When a remote-controlled mower drives up to its cutting head, somebody steers it from metres away, so a pair of these parts on the carrier's mount plate has to lead the head into line. The head has two upright plates whose inner faces are 565 mm apart; the parts work between them, must catch them from 30 mm to one side, and leave 4 mm of play a side once home. From the mount plate's front face a beam of the head lies 167 mm ahead. On a slope of up to 20 degrees the 410 kg head may lean on one part with 1.4 kN, anywhere along it. Yearly need is 300, and rust and knocks are normal.

A strip with one bend is the whole mechanism: a straight length that centres the head, and a nose that leans inward to catch it. I fold it from laser-cut S355 and weld it upright to the mount.

The straight part keeps the 4 mm of play right down to its foot. Once home, the head's plates stand against the mount's front face, and a usual 6 mm fillet on the strip's outer side would hold them 2 mm off it. So the foot is bevelled at 45 degrees from the outer face through all 8 mm, then welded through and ground flush on that side. The nose leans in by 28 mm over the next 49 mm, so together with the play it catches a plate about 32 mm out of line. It ends 106 mm from the mount, well short of the beam.

The worst push is 1.4 kN at the tip. On a strip 80 mm high and 8 mm thick that gives 174 MPa at the weld. At 6 mm it would be 309 MPa, too near yield for a part that gets knocked.

The strip is symmetrical about its middle height, so one piece turned over serves both sides.

The model, in CadQuery:

```python
"""Guide horn."""

import math
import cadquery as cq

BEND_RADIUS = 10  # inside
HORN, HORN_T, HORN_H = [(0, 0), (0, 55), (-28, 104)], 8, 80  # from above: its nose leads a hook plate in from 30 aside


def make_guide_horn():
    """Its foot is bevelled from the outer face, welded through and ground flush there: a fillet would hold the head off the mount."""
    (_, foot), (_, bend), (nose_x, nose_y) = HORN
    half = HORN_T / 2
    lean = math.atan2(-nose_x, nose_y - bend)
    miter = half * math.tan(lean / 2)
    dx, dy = half * math.cos(lean), half * math.sin(lean)
    inner, outer = (-half, bend - miter), (half, bend + miter)
    return (
        cq.Workplane("XY", origin=(0, 0, -HORN_H / 2))
        .polyline([
            (-half, foot),
            (half, foot + HORN_T),
            outer,
            (nose_x + dx, nose_y + dy),
            (nose_x - dx, nose_y - dy),
            inner,
        ])
        .close()
        .extrude(HORN_H)
        .edges(cq.selectors.NearestToPointSelector((*inner, 0)))
        .fillet(BEND_RADIUS)
        .edges(cq.selectors.NearestToPointSelector((*outer, 0)))
        .fillet(BEND_RADIUS + HORN_T)
    )


result = make_guide_horn()
```
